- Front plate of a camera pod on a robot's wrist. It closes the pod and carries the camera.
- Datum: the camera's axis and the pod's front face; positive outward.
- Pod: front 54 mm across, with two bosses at (0, ±22) for 2.9 mm tapping screws.
- Camera: 55 g, body 29 × 29 behind the datum face, M2 threads at (11.5, 11.5) and (−11.5, −11.5). Its lens barrel is 16 mm across and stands 2.5 mm out.
- The lens must not touch a table on which the wrist is laid, and its view must not be cut off.
- Splashes and disinfectant wipes.
- One per robot, 50 a year.

The lens stands 2.5 mm out, so I make the plate 4 mm thick, and the lens lies 1.5 mm behind its face. A countersink opens the 16.5 mm hole to 20 at the front, which keeps the rim out of the picture.

The plate is a disc of 54 mm, the same as the pod's front, with its outer edge chamfered by 1.5. It is printed in PA12 and painted, like other small covers at this number. The camera weighs only 55 g, so strength doesn't matter.

Two M2 screws hold the camera on the plate, and two tapping screws hold the plate on the pod. The camera can so be fitted on the bench and comes out with the plate. All four heads lie in counterbores 2 mm deep, with 2 mm of plastic under them. The M2 heads end flush; the tapping screws' heads stand 0.3 mm out.

Fitted dry, the plate wouldn't keep splashes out of the pod: a gap of 0.25 mm would be open round the lens barrel, and nothing would seal the pod's rim or the screw holes. So I have it fitted with silicone sealant: a 1 mm bead round the barrel, between camera and plate, another along the pod's rim, and a little under each of the four heads. It is a neutral-curing kind, which gives off no acid beside the camera, and what the screws press out round the barrel is wiped off before it reaches the lens. The rim's bead is cut and renewed when the camera comes out, and so is the sealant under the two tapping screws' heads.

The part in build123d (millimetres):

```python
"""Camera bezel. The origin is the middle of the robot's tool flange: the camera's axis lies at x = -79, and the pod's front face at z = 42, with z outward."""

from typing import NamedTuple
from build123d import *

UP = (Align.CENTER, Align.CENTER, Align.MIN)
CLEAR = {2: 2.4, 3: 3.4, 4: 4.5, 5: 5.5, 6: 6.6, 8: 9, 10: 11}
HEAD = {2: 3.8, 3: 5.5, 4: 7, 5: 8.5, 6: 10, 8: 13, 10: 16}
CAMERA_X = -79
POD_FRONT = 42
POD_ROWS = ((-58, -74, 15, 19), (-55, -74, 22, 27), (-48, -74.5, 26.5, 32), (-35, -75.5, 28.5, 34), (-18, -77, 29, 34), (0, -78, 28.5, 32.5), (20, -79, 27.5, 30), (POD_FRONT, CAMERA_X, 27, 27))  # z, centre, half height, half width
BEZEL_T = 4
BEZEL_SCREWS = 44
LENS_D = 16


def outline(*corners, plane=Plane.XY):
    """A closed outline. A third number chamfers that corner, or rounds it if negative."""
    turn = sum(a[0] * b[1] - a[1] * b[0] for a, b in zip(corners, corners[1:] + corners[:1]))
    with BuildSketch(plane) as sketch:
        Polygon(*[c[:2] for c in corners[::1 if turn > 0 else -1]], align=None)
        for u, v, size in (c for c in corners if len(c) == 3):
            corner = sketch.vertices().sort_by_distance((u, v, 0))[0]
            chamfer(corner, size) if size > 0 else fillet(corner, -size)
    return sketch.sketch


def profile(*steps):
    """Half section of a round piece, from (diameter, z) steps."""
    return outline(*[(d / 2, *rest) for d, *rest in steps], plane=Plane.XZ)


def facing(point, way):
    """A place on a face, with z out of it."""
    return Plane(point, z_dir=way).location


def on_face(points, z, way=1):
    return [facing((x, y, z), (0, 0, way)) for x, y in points]


class Holes(NamedTuple):
    """Like holes, drilled against the z of their places."""

    places: list
    d: float
    depth: float  # at full diameter
    tap: int = 0
    thread: float = 0
    bore: tuple = ()  # counterbore: diameter, depth
    sink: float = 0  # countersink, 90 degrees
    ream: bool = False


def cleared(places, m, depth, sunk=0):
    return Holes(places, CLEAR[m], depth + 0.5, bore=(HEAD[m] + 0.5, sunk) if sunk else ())


def drill(*patterns):
    """Cuts holes, with their drill points, into the piece that is being built. Threads stand at the major diameter."""
    for h in patterns:
        mouth = [(h.d, 0.5)]
        if h.tap:
            mouth = [(h.tap, 0.5), (h.tap, -h.thread), (h.d, -h.thread)][:3 if h.thread < h.depth else 2]
        elif h.bore:
            mouth = [(h.bore[0], 0.5), (h.bore[0], -h.bore[1]), (h.d, -h.bore[1])]
        elif h.sink:
            mouth = [(h.sink + 1, 0.5), (h.d, (h.d - h.sink) / 2)]
        with BuildPart(mode=Mode.PRIVATE) as tool:
            revolve(profile((0, 0.5), *mouth, (h.d, -h.depth), (0, -h.depth - 0.3 * h.d)), Axis.Z)
        with Locations(*h.places):
            add(tool.part, mode=Mode.SUBTRACT)


def bezel_screws(z):
    return on_face([(CAMERA_X, y * BEZEL_SCREWS / 2) for y in (-1, 1)], z)


def camera_screws(z):
    return on_face([(CAMERA_X + way * 11.5, way * 11.5) for way in (-1, 1)], z)


top = POD_FRONT + BEZEL_T
# fitted with neutral-curing silicone sealant round the lens barrel, along the pod's rim and under the four screw heads
with BuildPart() as bezel:
    with Locations((CAMERA_X, 0, POD_FRONT)):
        Cylinder(POD_ROWS[-1][2], BEZEL_T, align=UP)
    chamfer(bezel.edges().sort_by(Axis.Z)[-1], 1.5)
    drill(Holes(on_face([(CAMERA_X, 0)], top), LENS_D + 0.5, BEZEL_T + 1, sink=LENS_D + 4), cleared(bezel_screws(top), 3, BEZEL_T, 2), cleared(camera_screws(top), 2, BEZEL_T, 2))

result = bezel.part
```
